- Fixed core of a drone's outrunner motor: holds the wound stator and both shaft bearings, and bolts to the airframe.
- Datum: the airframe's seat, z = 0, on the rotor axis.
- Seat: four M2.5 x 6 screws from below through a 2 mm floor, on a 19 mm circle. Room for 30 mm across. The floor has a 10.8 mm opening on the axis, which clears the lower bearing's flange.
- Bearings 4 x 9 x 4 with flanges 10.3 x 1: the lower flange bears on the underside at z = 0, the upper one on top at z = 21.5.
- Stator: 12 mm bore, from z = 11 to 21. Its coils start at 8 mm radius and hang down to z = 9.5. The magnets run 0.27 mm outside it.
- The turning bell's lower edge is at z = 8.
- Three 1.5 mm wires pass down side by side at 12 mm radius, midway between two screws.
- Loads: 11.4 N thrust upward through the lower bearing, 0.2 N m on the stator.
- Salt spray. 40,000 a year.

The 0.27 mm air gap rules this part: stator seat and bearing bore must share one axis. I die cast the blank in A380, since turning a flange and a thin tube from bar wastes most of the metal at 40,000 a year, then cut both fits in one chucking.

One straight bore of 8.99 mm takes both bearings as a press fit. The tube outside it is 11.96 mm, leaving a 1.5 mm wall and a thin bond line under the stator. A 13.6 mm shoulder stops the stator at z = 11 and stays inside the coils.

The flange is 27 mm across and 4 mm thick, so a 6 mm screw through the 2 mm floor fills its whole thread. Thrust presses the lower bearing's flange against the underside, so the press fit isn't pulled. A 6 mm notch from 10 mm radius outward passes the three wires. Paint keeps the salt off, with the fits masked.

CAD program (CadQuery, mm):

```python
"""Motor base. Die casting; with stock, as it leaves the die.

The airframe's seat is at z = -7 here: add 7 to get the brief's heights.
"""

import math
import cadquery as cq


def sin(degrees):
    return math.sin(math.radians(degrees))


def cos(degrees):
    return math.cos(math.radians(degrees))


def tan(degrees):
    return math.tan(math.radians(degrees))


SEAT_Z = -7
BASE_D, BASE_FLANGE = 27, 4
BASE_PCD = 19
TUBE_D, TUBE_SHOULDER_D, TUBE_TOP = 12, 13.6, 14.5
STATOR_Z = 4
BEARING_SEAT = 8.99
LEAD_IN = 0.3
BASE_HOLES = [(BASE_PCD / 2 * cos(a), BASE_PCD / 2 * sin(a)) for a in (45, 135, 225, 315)]


def pad(x0, x1, y0, y1, z0, z1, radius, draft=0.5):
    """A block with the given outline at z0 that grows by its draft toward z1; a negative draft shrinks it."""
    grow = abs(z1 - z0) * tan(draft)
    width, depth = abs(x1 - x0), abs(y1 - y0)
    start = cq.Sketch().rect(width, depth).vertices().fillet(radius).reset()
    end = cq.Sketch().rect(width + 2 * grow, depth + 2 * grow).vertices().fillet(radius + grow).reset()
    return (
        cq.Workplane("XY", origin=((x0 + x1) / 2, (y0 + y1) / 2, z0))
        .placeSketch(start, end.moved(cq.Location(cq.Vector(0, 0, z1 - z0))))
        .loft(ruled=True)
    )


top = SEAT_Z + BASE_FLANGE
bore, tube = BEARING_SEAT / 2, TUBE_D / 2 - 0.02
shoulder = TUBE_SHOULDER_D / 2

# (radius, z) corners
profile = [
    (BASE_D / 2, SEAT_Z),
    (BASE_D / 2 - 0.2, top),
    (shoulder + 1.1, top),
    (shoulder + 0.3, top + 0.8),
    (shoulder, STATOR_Z),
    (tube, STATOR_Z),
    (tube, TUBE_TOP - 0.4),
    (tube - 0.4, TUBE_TOP),
    (bore + LEAD_IN, TUBE_TOP),
    (bore, TUBE_TOP - LEAD_IN),
    (bore, SEAT_Z + LEAD_IN),
    (bore + LEAD_IN, SEAT_Z),
]

result = (
    cq.Workplane("XZ")
    .polyline(profile)
    .close()
    .revolve(360, (0, 0, 0), (0, 1, 0))
    .cut(pad(10, 15, -3, 3, SEAT_Z - 1, top + 1, 1, 3))  # way for the phase wires
    .copyWorkplane(cq.Workplane("XY", origin=(0, 0, top)))
    .pushPoints(BASE_HOLES)
    .hole(2.5)
)
```
